- Four of these hold the rods that carry the furnace of a vacuum effusion cell; 240 a year.
- Each stands in a round seat in the steel flange, 15.1 mm across and 2 mm deep. Heights count from the seat's floor.
- The rod is 6 mm molybdenum and reaches down to 0. It has a groove 5 mm in diameter and 4 mm wide, centred at 22 mm.
- A ceramic plate, threaded on the rods, rests on the feet at 28 mm.
- The rods must come out for service. A key can reach the foot only from the side facing away from the cell's axis.
- At 40° of tilt each rod takes 2.7 N sideways, 175 mm beyond the foot.
- Ultra-high vacuum, baked at 200 °C: no trapped gas, no grease.

A rod that lifts out needs a socket with a side screw, so the foot is a thick tube, turned from 316L and welded to the flange with a few stitches only, so that gas can leave the seat between them.

It is 28 mm long, to meet the ceramic plate. Over that length the tilted rod presses on the mouth with only 2.7 × (175 + 28) / 28 = 20 N. The bore is 6.1 mm, and its mouth opens to 8 mm, because four rods on one head have to find their feet together.

An M4 hole at 22 mm meets the rod's groove, so the screw still keeps the rod from pulling out if it works slack. The 15 mm outside gives the thread 4.45 mm of wall, over six turns, and a 5 mm screw seated in the groove ends flush. A plain stainless screw is apt to seize in this dry steel thread when baked, and the rod would then not come out, so the screw is bought silver-plated. The soft silver keeps steel off steel without grease. It wears, so a screw whose silver has rubbed through is replaced at service. The model below is the bare foot, without the weld stitches or the screw.

Low down, at 7 mm, a 1.5 mm hole lets gas out of the narrow gap round the rod.

CAD program (OpenSCAD, mm):

```openscad
// Rod foot.

$fn = 96;

slip = 0.1;  // play on the diameter of what slips together
lead_in = 1;
rod_d = 6;
foot_d = 15;
foot_l = 28;
foot_thread = 4;  // stays dry, so its screw is silver-plated
foot_screw_z = 22;
foot_vent = 1.5;
foot_vent_z = 7;
eps = 0.01;

// A hole that runs away from the axis, along +x.
module cross_hole(d, z, r0, r1) {
    translate([r0, 0, z])
        rotate([0, 90, 0])
            cylinder(d = d, h = r1 - r0);
}

// A 90 degree cone, d wide at height z.
module countersink(d, z) {
    translate([0, 0, z - d / 2])
        cylinder(r1 = 0, r2 = d / 2 + eps, h = d / 2 + eps);
}

module tube(d, inside, length) {
    difference() {
        cylinder(d = d, h = length);
        translate([0, 0, -eps])
            cylinder(d = inside, h = length + 2 * eps);
    }
}

module foot() {
    difference() {
        tube(foot_d, rod_d + slip, foot_l);
        countersink(rod_d + 2 * lead_in, foot_l);
        cross_hole(foot_thread, foot_screw_z, 0, foot_d);
        cross_hole(foot_vent, foot_vent_z, 0, foot_d);
    }
}

foot();
```
